5,000 clear wafer pods a year need a holder on the left side, to which customers screw their own tracking tag. Sizes are in mm from the pod's centre on the port plate, with left as -x.
- The tag's two screws sit 60 apart, side by side, and need 10 free behind them for ends and nuts.
- The roof offers a pocket with its floor at z 180.5, 3.5 deep, running outward from x -80 between y ±20. It has 2.5 mm pilot holes at (-86.5, ±12).
- The wall below is flat between y ±75. It lies at x -103.2 at z 50 and x -101 at z 173, where the roof's rounding begins.
- The port clamps the pod's flange at z 34; leave that free.
- The shelf allows nothing beyond x -155.
- Operators look at the wafers through the walls.
- A jerk of 100 N on the empty pod, which weighs 1.35 kg, gives 74 m/s².
- The pod is washed in deionised water and dried at 60 °C.

One thickness of sheet can do this job, which saves a mould. The holder is cut from 2 mm polycarbonate on a steel-rule die and bent hot in two places, 3 mm in radius inside. The sheet is clear, so it doesn't hide the wafers, and it stands drying at 60 °C.

Loads are small: at 74 m/s² a tag of 100 g, which I assume, pulls with 7.4 N. A tongue 35 mm wide lies in the roof pocket, with two 3.4 mm holes over the pilot holes.

From there a plate, 90 mm wide below z 160, runs down, leaning out by 10°. At the tag's holes this leaves about 11 mm to the wall for screw ends and nuts. Hung straight down from the same bend, the plate would run into the wall lower down.

At z 50 the sheet bends back and ends 0.2 mm from the wall. A push on the tag then lands on the wall instead of bending the tongue. The lower edge stays 50 - 34 = 16 mm above the clamped flange.

The part in CadQuery (millimetres):

```python
"""Tag holder."""

from math import cos, radians, sin, tan
import cadquery as cq

DRAFT = 1
PLAY = 0.2
DOME_X = 207
POCKET_Z = 180.5
DECK_Z = 31
TAG_SCREW_X, TAG_SCREW_Y = 86.5, 12
CLEAR_3 = 3.4
TAG_T, TAG_R, TAG_LEAN = 2, 3, 10
TONGUE_X, TONGUE_W, TAG_KNEE_X = 81.5, 35, 103
TAG_W, TAG_Z = 90, 50
TAG_TOE_X = -DOME_X / 2 + (TAG_Z - DECK_Z) * tan(radians(DRAFT)) - PLAY
TAG_SHOULDER_Z, TAG_HOLE_DROP, TAG_HOLE_PITCH = 160, 50, 60


def tag_x(z):
    """Where the outside of the tag holder's leaning plate lies at a height."""
    return -TAG_KNEE_X - (POCKET_Z + TAG_T - z) * tan(radians(TAG_LEAN))


top = POCKET_Z + TAG_T
wall_x = TAG_T / cos(radians(TAG_LEAN))  # the leaning plate's thickness along X
outer = [(tag_x(top), top), (tag_x(TAG_Z), TAG_Z)]
inner = [(tag_x(TAG_Z + TAG_T) + wall_x, TAG_Z + TAG_T), (tag_x(POCKET_Z) + wall_x, POCKET_Z)]

holder = (
    cq.Workplane("XZ")
    .polyline([(-TONGUE_X, top), *outer, (TAG_TOE_X, TAG_Z), (TAG_TOE_X, TAG_Z + TAG_T), *inner, (-TONGUE_X, POCKET_Z)])
    .close()
    .extrude(TAG_W / 2, both=True)
)
for corners, radius in ((inner, TAG_R), (outer, TAG_R + TAG_T)):
    for x, z in corners:
        holder = holder.edges(cq.selectors.NearestToPointSelector((x, 0, z))).fillet(radius)

plate = cq.Plane(
    origin=(tag_x(TAG_SHOULDER_Z), 0, TAG_SHOULDER_Z),
    xDir=(0, -1, 0),
    normal=(-cos(radians(TAG_LEAN)), 0, sin(radians(TAG_LEAN))),
)
shoulders = (
    cq.Workplane(plate)
    .pushPoints([(side * (TONGUE_W + TAG_W) / 2, TAG_W / 2) for side in (-1, 1)])
    .rect(TAG_W, TAG_W)
    .extrude(TAG_W / 2, both=True)
)
holder = holder.cut(shoulders)
holder = holder.edges().filter(lambda e: abs(e.Length() - TAG_T) < 0.01).fillet(TAG_R)

# Holes for a tracking tag
holder = (
    holder.copyWorkplane(cq.Workplane(plate))
    .pushPoints([(side * TAG_HOLE_PITCH / 2, -TAG_HOLE_DROP) for side in (-1, 1)])
    .hole(CLEAR_3, 2 * TAG_T)
)
holder = (
    holder.copyWorkplane(cq.Workplane("XY", origin=(-TAG_SCREW_X, 0, top)))
    .pushPoints([(0, -TAG_SCREW_Y), (0, TAG_SCREW_Y)])
    .hole(CLEAR_3, TAG_T)
)

result = holder
```
